- Needed: a cover round the turning joint of a robot wrist, which holds its outer seal and a zeroing gauge.
- Datum: the front face of the fixed ring behind it; distances run forward.
- That ring: 154 across, with a spigot of 126, 3 long. Four M5 screws on a 137 circle from 0° reach 11 past its face.
- Inside turns a hardened track of 110 from 10 to 54, then a body of 110 up to a shoulder at 68, which is 130 across.
- Seal: 110 × 125 × 8, to run on the track.
- Gauge: M8 thread under a collar of 12. Its seat must lie 12 from the 110 surface, at 58 forward and 0°.
- Coolant, dust and water jets, IP65. No working load.
- 1,500 a year.

The shroud carries no load, but its seal must run true with the track. I turn it from 6061-T6 tube and bore the register of 126 and the seal's seat of 125 from the rear in one clamping. The seat ends at 38, so the seal lies from 30 to 38, well inside the hardened track. A square step from 126 to 125 would stand 0.5 into the seal's way and could shave its rubber as it is pressed in, so a lead-in of 20°, 1.4 long, runs from 22 to 23.4.

In front of the seal the bore is 112, which leaves 1 mm round the turning body. The shroud is 67 long and stops 1 mm short of the shoulder, so little spray reaches the lip. Outside it tapers from 152 behind the seal to 134 at the front, close to the shoulder's 130.

Four M5 threads, 13 deep, take the screws' 11 mm. They leave 3 mm of wall to the register. The joint with the ring has no gasket or O-ring and lies behind the lip, so surface sealant must go all over the shroud's rear face before it is screwed on, or water jets can get in there. The gauge's seat is sunk from the cone to radius 67, and its thread breaks through into the bore, so that the feeler can reach the body.

CAD program (build123d, mm):

```python
"""Roll shroud. z runs to the rear: the fixed ring's front face is at z = 214, the shroud's front end at z = 147."""

import math
from dataclasses import dataclass
from build123d import *

def polar(radius, angle):
    return radius * math.cos(math.radians(angle)), radius * math.sin(math.radians(angle))


def circle_of(count, pitch_circle, first=0.0):
    return [polar(pitch_circle / 2, first + k * 360 / count) for k in range(count)]


def up(z):
    return Pos(0, 0, z)


def steps(start, *runs):
    """The (radius, z) line of a stepped round from z = start; each run is (diameter, z where it ends)."""
    starts = [start, *(z for _, z in runs)]
    return [point for z0, (d, z1) in zip(starts, runs) for point in ((d / 2, z0), (d / 2, z1))]


REAR = Location(Plane.YZ)
COARSE = {3: 0.5, 4: 0.7, 5: 0.8, 6: 1, 8: 1.25, 10: 1.5, 12: 1.75, 16: 2}
CLEARANCE = {3: 3.4, 4: 4.5, 5: 5.5, 6: 6.6, 8: 9, 10: 11, 12: 13.5}
CAP_HEAD = {3: (5.5, 2.5), 4: (7, 3), 5: (8.5, 4), 6: (10, 5), 8: (13, 6), 10: (16, 8), 12: (18, 10)}  # ISO 4762: head, key
DRILL_POINT = math.tan(math.radians(20))  # rise of a 140 degree point


@dataclass(frozen=True)
class Holes:
    """Like holes in the face that at stands on, going in along its -z; pitch makes them tapped."""
    at: Location
    spots: list
    d: float
    depth: float
    pitch: float = 0
    through: bool = False
    sink: tuple = ()  # counterbore: diameter, depth
    lift: float = 0.1  # how far a sloping face may stand above the mouth
    cone: float = 0  # fall of a drilled counterbore's floor

    @property
    def places(self):
        return [self.at * Pos(*spot) for spot in self.spots]

    @property
    def drill(self):
        return round(self.d - self.pitch + 0.001, 1)

    @property
    def drilled_depth(self):
        return self.depth + 3 * self.pitch * (not self.through)

    @property
    def outline(self):
        wide, deep = self.sink or (self.d, 0)
        line = [(wide / 2, self.lift), (wide / 2, -deep), (self.d / 2, -deep - self.cone * (wide - self.d) / 2), (self.d / 2, -self.depth)]
        if self.through:
            return [(0, self.lift), *line, (0, -self.depth)]
        core = self.drill / 2
        return [(0, self.lift), *line, (core, -self.depth), (core, -self.drilled_depth), (0, -self.drilled_depth - core * DRILL_POINT)]

    @property
    def seats(self):
        """Where the heads of the screws bear."""
        return [place * up(-self.sink[1] if self.sink else 0) for place in self.places]


def tapped(at, spots, size, depth, pitch=None, **more):
    return Holes(at, spots, size, depth, pitch or COARSE[size], **more)


def cleared(at, spots, size, depth, sunk=0, **more):
    return Holes(at, spots, CLEARANCE[size], depth, through=True, sink=(CAP_HEAD[size][0] + 1, sunk) if sunk else (), **more)


@dataclass(frozen=True)
class Round:
    """A turned shape: outside and inside lines of (radius, z), both rising in z. Square outer corners are chamfered by edge."""
    outside: list
    inside: list = ()
    edge: float = 0.5
    grooves: tuple = ()  # outside: (diameter, from, to)
    bore_grooves: tuple = ()

    @property
    def outline(self):
        low, high = self.outside[0][1], self.outside[-1][1]
        inside = list(self.inside) or [(0, low), (0, high)]
        inside = [(0, low)] * (inside[0][1] > low) + inside
        loop, line = [*self.outside, *inside[::-1]], []
        for a, b, c in zip(loop[-1:] + loop, loop, loop[1:] + loop[:1]):
            before, after = math.dist(a, b), math.dist(b, c)
            turn = ((b[0] - a[0]) * (c[1] - b[1]) - (b[1] - a[1]) * (c[0] - b[0])) / before / after
            if turn > 0.95 and b[0] > 0 and min(before, after) > 2.1 * self.edge > 0:
                line += [tuple(v + (w - v) * self.edge / run for v, w in zip(b, far)) for far, run in ((a, before), (c, after))]
            else:
                line.append(b)
        return line


GAUGE_THREAD, GAUGE_REACH, GAUGE_ROOM = 8, 12, 14  # zeroing cartridges: from the seat to the surface that the feeler reaches; across the counterbore


def gauge_hole(seat, sunk, long):
    return tapped(seat * up(sunk), [(0, 0)], GAUGE_THREAD, sunk + long, through=True, sink=(GAUGE_ROOM, sunk), lift=2)


SHROUD_HOLES = cleared(up(268), circle_of(4, 137), 5, 54, sunk=30)
ROLL_SEAL, ROLL_SEAL_AT = (110, 125, 8), 176  # its lip runs on the hardened track
SEAL_LEAD_IN = 1.4  # length of the 20 degree cone from the register to the seal's seat, which spares the seal's rubber
SHROUD = Round([(67, 147), (76, 196), (75.5, 214)],
               [*steps(147, (112, ROLL_SEAL_AT), (ROLL_SEAL[1], 192 - SEAL_LEAD_IN)), *steps(192, (126, 214))])
SHROUD_TAPS = tapped(up(214), SHROUD_HOLES.spots, 5, 13)
BODY_SPIGOT = 110
A4_GAUGE = gauge_hole(Pos(BODY_SPIGOT / 2 + GAUGE_REACH, 0, 156) * REAR, 3, 11.5)  # in the shroud


def flat(points, at=Location()):
    """A face through points, looking along at's z; a third number rounds that corner."""
    points = [p for p, q in zip(points, points[1:] + points[:1]) if math.dist(p[:2], q[:2]) > 1e-6]
    if sum(p[0] * q[1] - p[1] * q[0] for p, q in zip(points, points[1:] + points[:1])) < 0:
        points = points[::-1]
    face = Face(Wire.make_polygon([p[:2] for p in points]))
    for x, y, radius in (p for p in points if len(p) == 3):
        face = face.fillet_2d(radius, [face.vertices().sort_by_distance((x, y, 0))[0]])
    return at * face


def spun(line, at=Location()):
    """The (radius, z) sketch and the axis of a revolve."""
    return flat(list(line), at * Location(Plane.XZ)), Axis.Z.located(at)


def bore(d, top, floor, at):
    return spun([(0, floor), *steps(floor, (d, top)), (0, top)], at)


def drill(*sets):
    for holes in sets:
        with Locations(*holes.places):
            add(Solid.revolve(spun(holes.outline)[0], 360, Axis.Z), mode=Mode.SUBTRACT)


def turn(shape, at=Location()):
    revolve(*spun(shape.outline, at))
    for d, z0, z1 in shape.grooves:
        revolve(*spun([*steps(z0, (d, z1)), (d, z1), (d, z0)], at), mode=Mode.SUBTRACT)
    for d, z0, z1 in shape.bore_grooves:
        revolve(*bore(d, z1, z0, at), mode=Mode.SUBTRACT)


def turned_piece(shape, *holes):
    with BuildPart() as part:
        turn(shape)
        drill(*holes)
    return part.part


result = turned_piece(SHROUD, SHROUD_TAPS, A4_GAUGE)
```
